The moving jaw of a tank gripper has an upright carrier plate, and this part stands out from its front face to press a pad against the tank. Distances run forward from that face and up or down from the pad's mid-height.

- Pad backing: 80 mm long, 98 mm high, centred 120 mm forward. Four M4 screws at ±23 by ±40 mm hold it.
- Carrier: joined permanently. Its top edge is 50.8 mm above mid-height; behind this part its lower edge slopes from 70 to 77 mm below. Two M8 threads come through it, 41 mm above and below mid-height, in line with the middle of this part's thickness. Their taps need 8 mm of room beyond the face.
- Two ribs support the pad side up to 48 mm forward.
- Load: 2,041 N on the pad, 125 mm forward, pushing it away from the tank.
- Ten a year.

Ahead of the ribs the part is a plain cantilever. The load acts 77 mm beyond them, and a section 101.6 mm high and 15 mm thick sees 2,041 × 77 / 3,810 = 41 MPa. S235 plate has ample room for that, and it welds to the carrier and the ribs.

Strength alone would allow less thickness. The tap room decides it: two holes of 9 mm, 8 mm deep, enter the root edge, and 15 mm leaves 3 mm of steel on each side of them.

The outline is a laser-cut rectangle 101.6 mm high, flush with the carrier's top edge and 1.8 mm past the pad above and below. At 162 mm long it ends 2 mm past the pad, with 6 mm corners at the free end. The four M4 threads go right through.

CAD program (build123d, mm):

```python
"""Blade, drawn lying with its pad side up: x runs forward from the carrier's face, y down from mid-height."""

from build123d import *

LEFT = (-1, 0, 0)
SIDES = (-1, 1)


def corners(x, y):
    return [(i * x, j * y) for i in SIDES for j in SIDES]


HEAVY_PLATE = 15
LEAD_IN = 0.5
PITCH = {4: 0.7, 5: 0.8, 6: 1, 8: 1.25, 10: 1.5, 12: 1.75}  # ISO metric coarse
TAP_DRILL = {4: 3.3, 5: 4.2, 6: 5, 8: 6.8, 10: 8.5, 12: 10.2}
CLEAR = {4: 4.5, 5: 5.5, 6: 6.6, 8: 9, 10: 11, 12: 13.5}
JAW_H = 101.6
CARRIAGE_BOLTS = corners(31, 41)
BLADE_L = 162
TIP_R = 6
RUN_OUT = 8  # room in the blade's root for the taps that come through the carrier
FLAT_PAD_AT = 120
FLAT_PAD_SCREWS = corners(23, 40)  # the rubber is bonded over their heads


def tapped(d, depth=None):
    """A chamfered thread at each current location: through, or blind with its tap drill three pitches deeper."""
    CounterSinkHole(d / 2, d / 2 + LEAD_IN, depth, 90)
    if depth:
        Hole(TAP_DRILL[d] / 2, depth + 3 * PITCH[d])


def at_height(z, points):
    return Locations(*[(x, y, z) for x, y in points])


def facing(direction, *points):
    return Locations(*[Plane(p, z_dir=direction).location for p in points])


BLADE_RUN_OUTS = [(0, y, HEAVY_PLATE / 2) for _, y in CARRIAGE_BOLTS[:2]]

with BuildPart() as blade:
    with BuildSketch() as outline:
        Rectangle(BLADE_L, JAW_H, align=(Align.MIN, Align.CENTER))
        fillet(outline.vertices().group_by(Axis.X)[-1], TIP_R)
    extrude(amount=HEAVY_PLATE)
    with at_height(HEAVY_PLATE, [(FLAT_PAD_AT + x, y) for x, y in FLAT_PAD_SCREWS]):
        tapped(4)
    with facing(LEFT, *BLADE_RUN_OUTS):
        Hole(CLEAR[8] / 2, RUN_OUT)

result = blade.part
```
